A robot's mop carriage drives itself 45 mm in and out with a pinion (22 teeth, module 0.8, up to 50 N) along this part, which must also give way inward by 18 mm when the mop is knocked. It is carried by a fixed, ground 5 mm rod; the pinion's axis is 4 mm below the rod and its teeth lie 10 to 14.5 mm behind it, while a roof 6.5 mm above the rod has a groove 1.2 mm deep, 6.9 mm wide and 83 mm long, starting 7.25 mm behind the rod, with its outer end 10 mm outboard of the pinion's outermost place. A coil spring round the rod, 7.6 mm across, presses this part outward with 7 to 17 N at a point 31 mm inboard of the pinion's outermost place, and with the mop in, the carriage comes to 13.3 mm outboard of that point; the place is damp, and 200,000 are made a year.

Since the carriage drives against this part, letting it slide is the simplest way to let the whole mop yield. Acetal slides on ground steel without oil and hardly swells in the damp.

The bar is 65 mm long: 45 mm of travel with 10 mm spare at each end. In the 83 mm groove that leaves the 18 mm of give, and the groove's ends are the stops. The groove also keeps the rack from turning about the rod and backs it when the pinion pushes it up.

An eye with a 5.15 mm bore hangs on the rod. It is 10 mm long, which fits the 13.3 mm left by the carriage, and its end face takes the spring.

The teeth point down and meet the pinion over 4 mm; 50 N gives about 33 MPa at their roots. A web along one side ties them together. It is injection moulded, with one slide for the eye's bore.

The part in CadQuery (millimetres):

```python
"""Mop rack. It hangs on the front rod, where a spring holds it out with 7 N: a knock on the mop pushes rack and carriage in together.

It is drawn where it stands in the robot: the rod runs along x at y = 45, z = 85.5; outboard is -x, behind is +y, and the pinion's outermost place is x = -86.
"""

from math import pi, radians, tan
import cadquery as cq

DRAFT = 0.6
DRIVE_MODULE = 0.8
DRIVE_PINION = 22
MOP_SLIDE = 45
RODS_Y = (45, 109)
ROD_Z = 85.5
ROD_D = 5
SLIDE_MOTOR = (-86, 60, 81.5)
RACK_EYE = (-65, -55)
BAY_TOP = 92

RACK_Z = SLIDE_MOTOR[2] + DRIVE_MODULE * DRIVE_PINION / 2
RACK_X = (SLIDE_MOTOR[0] - 10, SLIDE_MOTOR[0] + MOP_SLIDE + 10)
RACK_Y = (SLIDE_MOTOR[1] - 7.6, SLIDE_MOTOR[1] - 5.3, SLIDE_MOTOR[1] - 1)
RACK_TOP = BAY_TOP + 1.1


def rack_bore():
    x0, x1 = RACK_EYE[0] - 1, RACK_EYE[1] + 1
    r = (ROD_D + 0.15) / 2
    return cq.Workplane(
        obj=cq.Solid.makeCone(
            r,
            r + (x1 - x0) * tan(radians(DRAFT)),
            x1 - x0,
            cq.Vector(x0, RODS_Y[0], ROD_Z),
            cq.Vector(1, 0, 0),
        )
    )


m, flank, (y0, y1, y2), y, shoulder = DRIVE_MODULE, tan(radians(20)), RACK_Y, RODS_Y[0], BAY_TOP - 0.5
length, middle = RACK_X[1] - RACK_X[0], (RACK_X[0] + RACK_X[1]) / 2

back = cq.Workplane("XY", origin=(RACK_X[0], y0, RACK_Z + 1.25 * m)).box(
    length, y2 - y0, RACK_TOP - RACK_Z - 1.25 * m, centered=False
)
web = (
    cq.Workplane("XY", origin=(middle, (y0 + y1) / 2, shoulder))
    .rect(length, y1 - y0)
    .extrude(RACK_Z - 1.8 - shoulder, taper=DRAFT)
)

cogs = [
    (SLIDE_MOTOR[0] + pi * m * (k + 0.5) + way * (pi * m / 4 - 0.04 * m + h * flank), RACK_Z + h)
    for k in range(-3, 21)
    for way, h in ((-1, 1.25 * m), (-1, -m), (1, -m), (1, 1.25 * m))
]
teeth = (
    cq.Workplane("XZ", origin=(0, y2, 0))
    .polyline([(cogs[0][0], shoulder), *cogs, (cogs[-1][0], shoulder)])
    .close()
    .extrude(y2 - y1 + 0.5)
)

eye_sides = (
    cq.Workplane("XY", origin=((RACK_EYE[0] + RACK_EYE[1]) / 2, 45, shoulder))
    .rect(RACK_EYE[1] - RACK_EYE[0] + 0.1, 30.1)
    .extrude(ROD_Z - 5 - shoulder, taper=DRAFT)
)
eye = (
    cq.Workplane("YZ", origin=(RACK_EYE[0] - 1, 0, 0))
    .polyline([
        (y - 4.5, shoulder),
        (y - 4.4, ROD_Z - 4.4),
        (y + 4.4, ROD_Z - 4.4),
        (y + 4.5, RACK_Z - 1.8),
        (y0 + 1, RACK_Z - 1.8),
        (y0 + 1, shoulder),
    ])
    .close()
    .extrude(RACK_EYE[1] - RACK_EYE[0] + 2)
    .edges("|X").edges("<Z").fillet(4.3)
    .intersect(eye_sides)
)

result = back.union(web).union(teeth).union(eye).cut(rack_bore())
```
